- One of two posts that carry punched paper in a file; a swinging arch closes onto its tip.
- Datum: the post's axis where it meets the top of a 1.2 mm steel seat. The seat is the top of a hollow rib, flat over a width of 7 mm above and below. Below the seat are 2 mm of free height.
- The seat has a 4.1 mm square hole with 1 mm corner radii. The post must stand square and never turn.
- Paper holes are 5.5 to 6.5 mm. A clamp slides along the post and needs it straight up to 47 mm.
- The arch tip arrives 56 mm up and 3.1 mm to one side, pointing down at 30° to the axis. It has a 45° cup, 3.2 mm wide at the mouth, with a 2 mm bore 1 mm deep.
- Loads: 25 N of paper across the post, centred 26 mm up; 24 N from the arch along its own direction.
- 1,000,000 a year.

At a million a year, a pin with a collar and a point is a cold-heading job, in C10C wire with nickel plating. A diameter of 4 mm passes the smallest paper hole with 1.5 mm to spare.

A 6.4 mm collar stands on the seat and sets height and squareness. Below it the tenon swells into the corners of the square hole, which stops it turning, and is riveted over. The 1.2 mm head fits within the 2 mm underneath.

Paper bends the post by 25 x 25 = 625 N·mm at the collar, or 100 MPa. The arch adds about 94 MPa in the other plane, so some 137 MPa together, which is modest for this wire.

The post stays straight to 47.4 mm, then bends 30° on a 12 mm radius to meet the arch in line. A 1.3 mm chamfer makes the point that centres itself in the cup.

The model, in OpenSCAD:

```openscad
/*
Post. Its headed collar stands on the seat, and its tenon is riveted under it.

The brief's datum lies at x = 40, z = 3.2 here; z points up the post, and the tip leans toward -x.
*/

$fn = 96;

WIDTH = 75;
FILM = 0.2;
BOARD = 2;
COVER = BOARD + 2 * FILM;  // skin, board and liner
WIRE = 4;
CROWN_IN = 1.7;  // at the top of the arch, the middle of its wire stands so far into the file's front cover
CROWN = WIDTH - 2 * COVER + CROWN_IN;
SPAN = 40;
ARCH_R = 20;
POST_R = 12;
LEG_BACK = 2;
TIP_ANGLE = 30;
POINT = 1.3;
CUP = 3.2;
COLLAR_D = 6.4;
PLATE = 1.2;
RIB_H = 2;
POST_HOLE_R = 1;  // a post's tenon swells into the corners of a square hole, and cannot turn
RIB_TOP = PLATE + RIB_H;
RIVET_PLAY = 0.1;
HEAD_H = 1.2;
eps = 0.01;

TIP_WAY = [sin(TIP_ANGLE), 0, -cos(TIP_ANGLE)];
TIP_RUN = (SPAN + LEG_BACK - ARCH_R * (1 - TIP_WAY.z) - POST_R * (1 + TIP_WAY.z)) / (2 * TIP_WAY.x);  // straight on each side of the joint
TIP = [ARCH_R * (1 + cos(TIP_ANGLE)) - LEG_BACK, 0, CROWN - ARCH_R * (1 - sin(TIP_ANGLE))] + TIP_WAY * TIP_RUN;
POST_TIP = TIP - TIP_WAY * (POINT - (WIRE - CUP) / 2);
POST_KNEE = TIP + TIP_WAY * ((SPAN - TIP.x) / TIP_WAY.x);

// Round wire, bent at the knee and chamfered at the tip.
module bent_wire() {
    reach = POST_R * tan(TIP_ANGLE / 2);
    bend_z = POST_KNEE.z - reach;
    tip_length = norm(POST_TIP - POST_KNEE) - reach;

    translate([SPAN, 0, RIB_H])
        cylinder(d = WIRE, h = bend_z - RIB_H + eps);

    translate([SPAN - POST_R, 0, bend_z])
        rotate([90, 0, 0])
            rotate_extrude(angle = TIP_ANGLE)
                translate([POST_R, 0])
                    circle(d = WIRE);

    translate(POST_TIP)
        rotate([0, -TIP_ANGLE, 0])
            rotate_extrude()
                polygon([
                    [0, -tip_length - eps],
                    [WIRE / 2, -tip_length - eps],
                    [WIRE / 2, -POINT],
                    [WIRE / 2 - POINT, 0],
                    [0, 0]
                ]);
}

module tenon() {
    translate([SPAN, 0, RIB_H - eps])
        linear_extrude(PLATE + 2 * eps)
            offset(r = POST_HOLE_R)
                square(WIRE + RIVET_PLAY - 2 * POST_HOLE_R, center = true);
}

module post() {
    union() {
        bent_wire();
        for (z = [RIB_H - HEAD_H, RIB_TOP])
            translate([SPAN, 0, z])
                cylinder(d = COLLAR_D, h = HEAD_H);
        tenon();
    }
}

post();
```
